A toy ball rises 21 mm on a hollow column. This is the column's front half, which also houses the lift gearing. Datum: mid-plane x = 0, joint with the rear half y = 0 (front negative), floor z = 0; mm.

- Deck at z 24, screwed from below at x ±14, y -23.2.
- Rear half: 50.8 wide, top at z 81.5, screws at x ±21.4, z 77.5.
- The ball's rails run at x ±17, y -26.2, from z 32 to 81 shut and 53 to 102 open. They need 45 of guidance throughout. Shut, they stand at z 32.2.
- The ball's side walls run at x ±25.7 to 27.3. Between their front and rear parts they leave a gap from y -2.05 to 1.75, for a guide 3 thick along the column's joint.
- Motor: can 20.1 across, 15.1 over flats, x -19 to 6, axis y -16.5, z 45.1.
- Gear shafts, 1.5 diameter: x 11.5, z 52.1 and 63.1. Crank journal, 6 diameter: x 0, z 68.
- Gear cover at y -8.95.
- Two leads pass through the roof at x ±12.3, y -4.5, in flat sleeves of 5.4 x 1.5; tongues on the rear half shut them in.
- Wheel tops reach z 28 at x 23 to 27.4.
- Loads: 55 N on the standing surface, 150 N on the journal.
- Dry rooms; 100,000 a year.

The half has to be guide, gearbox and leg at once, so I mould it in ABS, pulled forwards from the joint. A slide forms the foot. Walls are mostly 1.6 mm, with 0.6 degrees of draft on the sides. The guiding front lies across the pull, so it needs none and stays upright.

The open ball's rails start at z 53, and the roof at 81.5 would guide only 28 mm. Two fins, 2 to 2.4 mm thick, carry the front face on to z 99 and give about 45 mm.

A wider step round the foot, with its top at 32.2 in front, takes the standing rails. Low bulges beside it clear the wheels.

Inside, two ribs cradle the motor's can and two more stop its ends. The gear shafts press into bosses on the front wall. The crank's journal runs in a boss that makes the bearing about 4 mm long; 150 N on 6 x 3.6 mm is 7 MPa. Four posts end in one plane at y -8.95 for the cover.

The part in FreeCAD (millimetres):

```python
"""Column front."""

from math import radians, sqrt, tan

import FreeCAD as App
import Part
from FreeCAD import Vector

DRAFT = 1
LONG_DRAFT = 0.6  # on deep walls and on faces that guide
RIB = 1.3
PLATE = 1.6
PILOT_D = 1.6
BOSS_D = 4.2
WELL_D = 4.2
PRESS = 0.02  # on the diameter, for pins and shafts that are knurled, or shut in between two blind holes
MOTOR_D = 20.1  # can diameter
MOTOR_FLATS = [15.1]  # thickness over the can's flats; none if it is round
MOTOR_BODY = 25  # length of the can and its end cap
MOTOR_BOSS = 6.1  # boss round the shaft, diameter
DECK_Z = 22
DECK_T = 2
DECK_TOP = DECK_Z + DECK_T
COLUMN_X, COLUMN_FRONT, COLUMN_CORNER_R = 25.4, 26, 4
COLUMN_TOP = 81.5
STEP_X, STEP_FRONT, STEP_BOW, STEP_CORNER_R, STEP_TOP = 25.8, 29, 2.6, 7, 32.5
HOUSING_X, HOUSING_TOP, HOUSING_R, HOUSING_FRONT = 29.3, 31.5, 2.5, 12
GUIDE_X, GUIDE_T = 27.6, 3
RAIL_X = 17
FIN_T, FIN_TOP, FIN_LAND, FIN_END = 2.5, 99, 2.5, -3.5  # fins carry the rails' way on above the roof, so that the open ball is guided over 45
COLUMN_FEET = [(-14, -23.2), (14, -23.2)]
COLUMN_SCREWS = [(-21.4, 77.5), (21.4, 77.5)]
COLUMN_WELLS = -8.5  # where their wells end
HARNESS_X, HARNESS_Y, HARNESS_W, HARNESS_DEEP = 12.3, -4.5, 5.4, 1.5  # the sleeves round the lift's and the wheels' lead in the column's roof
MODULE = 0.5
PINION_Z, WHEEL_Z, WORM_WHEEL_Z, CRANK_GEAR_Z = 9, 35, 16, 41
SHAFT_D = 1.5
STAGE = MODULE * (PINION_Z + WHEEL_Z) / 2
CRANK = (0, 68)
CRANK_HUB_D = 6
WORM_X = 11.5
WORM_PITCH_D = 6
WORM_L = 7
WORM_END = 1.5
IDLER = (WORM_X, CRANK[1] - sqrt((MODULE * (PINION_Z + CRANK_GEAR_Z) / 2) ** 2 - WORM_X ** 2))
WORM_WHEEL = (WORM_X, IDLER[1] - STAGE)
MOTOR_X, MOTOR_Y, MOTOR_Z = 6, -16.5, WORM_WHEEL[1] - (MODULE * WORM_WHEEL_Z + WORM_PITCH_D) / 2
MOTOR_CRADLES = (-11, 1.5)
LIFT_GEARS_Y = -21.7
COVER_Y = MOTOR_Y + MOTOR_FLATS[0] / 2
COVER_SCREWS = [(-10, 57.9), (13.5, 75.4), (WORM_X + WORM_L / 2 + WORM_END + 2.5, MOTOR_Z), (-7, 29.4)]  # the third one's post keeps the worm on its shaft


def rect(x0, x1, z0, z1, y, r):
    """A round-cornered rectangle, upright at y."""
    k = r * (1 - sqrt(0.5))

    def p(x, z):
        return Vector(x, y, z)

    curves = [
        Part.LineSegment(p(x0 + r, z0), p(x1 - r, z0)),
        Part.Arc(p(x1 - r, z0), p(x1 - k, z0 + k), p(x1, z0 + r)),
        Part.LineSegment(p(x1, z0 + r), p(x1, z1 - r)),
        Part.Arc(p(x1, z1 - r), p(x1 - k, z1 - k), p(x1 - r, z1)),
        Part.LineSegment(p(x1 - r, z1), p(x0 + r, z1)),
        Part.Arc(p(x0 + r, z1), p(x0 + k, z1 - k), p(x0, z1 - r)),
        Part.LineSegment(p(x0, z1 - r), p(x0, z0 + r)),
        Part.Arc(p(x0, z0 + r), p(x0 + k, z0 + k), p(x0 + r, z0)),
    ]
    return Part.Wire([c.toShape() for c in curves])


def prism(x0, x1, z0, z1, start, end, taper=DRAFT, r=0):
    """A rectangle drawn along Y; it narrows from start to end by the taper, and widens if that is negative."""
    g = abs(end - start) * tan(radians(taper))
    if r:
        return Part.makeLoft([rect(x0, x1, z0, z1, start, r),
                              rect(x0 + g, x1 - g, z0 + g, z1 - g, end, r - g)], True, True)
    a, b = (x0, x1, z0, z1), (x0 + g, x1 - g, z0 + g, z1 - g)
    if end < start:
        a, b, start, end = b, a, end, start
    return Part.makeWedge(a[0], start, a[2], b[2], b[0], a[1], end, a[3], b[3], b[1])


def centred(at, w, h, start, end, taper=DRAFT):
    return prism(at[0] - w / 2, at[0] + w / 2, at[1] - h / 2, at[1] + h / 2, start, end, taper)


def disc(d, at, start, end, taper=DRAFT):
    """A drafted round along Y."""
    h = abs(end - start)
    return Part.makeCone(d / 2, d / 2 - h * tan(radians(taper)), h,
                         Vector(at[0], start, at[1]), Vector(0, 1 if end > start else -1, 0))


def pilots(places, start, end):
    """Drafted holes in which tapping screws cut their thread."""
    return [disc(PILOT_D + 0.1, at, start, end, LONG_DRAFT) for at in places]


def column_block(half, deep, corner, top, bow=0):
    """One half of a round-cornered block, drafted from the column's parting; its face may be bowed."""
    narrow = half - deep * tan(radians(LONG_DRAFT))
    left, right = [Vector(i * narrow, bow - deep, DECK_TOP) for i in (-1, 1)]
    sides = Part.makePolygon([left, Vector(-half, 0, DECK_TOP), Vector(half, 0, DECK_TOP), right])
    if bow:
        front = Part.Arc(right, Vector(0, -deep, DECK_TOP), left)
    else:
        front = Part.LineSegment(right, left)
    block = Part.Face(Part.Wire(sides.Edges + [front.toShape()])).extrude(Vector(0, 0, 110 - DECK_TOP))
    block = block.makeFillet(corner, [e for e in block.Edges if e.BoundBox.ZLength > 1 and e.CenterOfMass.y < -1])
    return block.common(prism(-40, 40, 0, top, 0, -40, LONG_DRAFT))


def column_room():
    return [column_block(COLUMN_X - PLATE, COLUMN_FRONT - PLATE, COLUMN_CORNER_R - PLATE, COLUMN_TOP - PLATE),
            prism(-HOUSING_X + RIB, HOUSING_X - RIB, 15, HOUSING_TOP - RIB, 0, PLATE - HOUSING_FRONT, LONG_DRAFT, HOUSING_R - RIB),
            column_block(COLUMN_X - PLATE - 0.1, STEP_FRONT - PLATE, STEP_CORNER_R - PLATE, STEP_TOP - PLATE, STEP_BOW)]


def harness_notches():
    return [centred((i * HARNESS_X, COLUMN_TOP - PLATE / 2), HARNESS_W + 0.25, 3, 0, HARNESS_Y - HARNESS_DEEP / 2 - 0.03) for i in (-1, 1)]


def fin_blocks():
    return [prism(i * RAIL_X - FIN_T / 2, i * RAIL_X + FIN_T / 2, COLUMN_TOP - 1.2, 110, 0, -COLUMN_FRONT, LONG_DRAFT) for i in (-1, 1)]


def half_column():
    half = column_block(COLUMN_X, COLUMN_FRONT, COLUMN_CORNER_R, COLUMN_TOP)
    half = half.fuse(column_block(STEP_X, STEP_FRONT, STEP_CORNER_R, STEP_TOP, STEP_BOW))
    half = half.fuse(prism(-HOUSING_X, HOUSING_X, 15, HOUSING_TOP, 0, -HOUSING_FRONT, LONG_DRAFT, HOUSING_R))
    guide = Part.Face(rect(-GUIDE_X, GUIDE_X, HOUSING_TOP - 1, COLUMN_TOP - 1, 0, 0.8))
    half = half.fuse(guide.extrude(Vector(0, -GUIDE_T / 2, 0))).removeSplitter()
    for room in column_room():
        half = half.cut(room)
    for x, y in COLUMN_FEET:
        half = half.fuse(centred((x, DECK_TOP), BOSS_D, 15.6, y + BOSS_D / 2, 1.7 - STEP_FRONT, -DRAFT))
    post = WELL_D / 2 + 1.1
    wall = PLATE / 2
    within = column_block(COLUMN_X - wall, COLUMN_FRONT - wall, COLUMN_CORNER_R - wall, COLUMN_TOP - wall)
    for i, (x, z) in zip((-1, 1), COLUMN_SCREWS):
        x0, x1 = sorted((x - i * post, i * 35))
        corner = prism(x0, x1, z - post, 90, 0, -COLUMN_FRONT, -LONG_DRAFT, post)
        half = half.fuse(corner.common(within))
    half = half.removeSplitter()
    for at in COLUMN_SCREWS:
        half = half.cut(disc(WELL_D, at, COLUMN_WELLS, -COLUMN_FRONT - 1, -LONG_DRAFT))
    half = half.common(Part.makeBox(80, 80, 110 - DECK_TOP, Vector(-40, -40, DECK_TOP)))
    r = (PILOT_D + 0.1) / 2
    for x, y in COLUMN_FEET:
        half = half.cut(Part.makeCone(r, r - 6.6 * tan(radians(LONG_DRAFT)), 6.6, Vector(x, y, DECK_TOP)))
    return half.removeSplitter()


def motor_can(grow=0):
    """A flat-sided can, the flats across Y."""
    start = MOTOR_X - MOTOR_BODY
    flats = MOTOR_FLATS[0] + 2 * grow
    can = Part.makeCylinder(MOTOR_D / 2 + grow, MOTOR_BODY, Vector(start, MOTOR_Y, MOTOR_Z), Vector(1, 0, 0))
    return can.common(Part.makeBox(MOTOR_BODY, flats, 2 * MOTOR_D, Vector(start, MOTOR_Y - flats / 2, MOTOR_Z - MOTOR_D)))


def make_column_front():
    wall, pins = PLATE - COLUMN_FRONT, [IDLER, WORM_WHEEL]
    column = half_column()
    for notch in harness_notches():
        column = column.cut(notch)
    points = [(0, COLUMN_TOP - 2), (0, COLUMN_TOP), (FIN_END, COLUMN_TOP + 0.04), (FIN_LAND - COLUMN_FRONT, FIN_TOP), (-30, FIN_TOP - 0.1), (-30, COLUMN_TOP - 2)]
    outline = Part.makePolygon([Vector(-30, y, z) for y, z in points + points[:1]])
    fin = Part.Face(outline).extrude(Vector(60, 0, 0))
    for block in fin_blocks():
        column = column.fuse(fin.common(block))
    column = column.removeSplitter()
    for x in MOTOR_CRADLES:
        column = column.fuse(centred((x, MOTOR_Z), RIB + 0.1, MOTOR_D + 3, wall - 0.5, MOTOR_Y - 0.5, LONG_DRAFT))
    column = column.cut(motor_can(0.02))
    for x in (MOTOR_X + RIB / 2, MOTOR_X - MOTOR_BODY - RIB / 2):
        column = column.fuse(centred((x, MOTOR_Z - 1), RIB, 9, wall - 0.5, MOTOR_Y - MOTOR_BOSS / 2 - 0.3, LONG_DRAFT))
    for at in pins:
        column = column.fuse(disc(BOSS_D, at, wall - 0.5, LIFT_GEARS_Y - 0.15))
    for x, z in pins:
        column = column.cut(Part.makeCylinder((SHAFT_D - PRESS) / 2, LIFT_GEARS_Y - wall + 0.1, Vector(x, wall - 0.1, z), Vector(0, 1, 0)))
    column = column.fuse(disc(CRANK_HUB_D + 2.8, CRANK, wall - 0.5, LIFT_GEARS_Y - 0.2))
    column = column.cut(disc(CRANK_HUB_D + 0.3, CRANK, -COLUMN_FRONT, LIFT_GEARS_Y, LONG_DRAFT))
    for x, z in COVER_SCREWS:
        end = wall - 0.5 if z > STEP_TOP else PLATE - STEP_FRONT - 0.5
        column = column.fuse(disc(BOSS_D - 0.2, (x, z), COVER_Y, end, -LONG_DRAFT))
    for pilot in pilots(COVER_SCREWS, COVER_Y, COVER_Y - 7) + pilots(COLUMN_SCREWS, 0, -7):
        column = column.cut(pilot)
    return column.removeSplitter()


result = make_column_front()
Part.show(result)
```
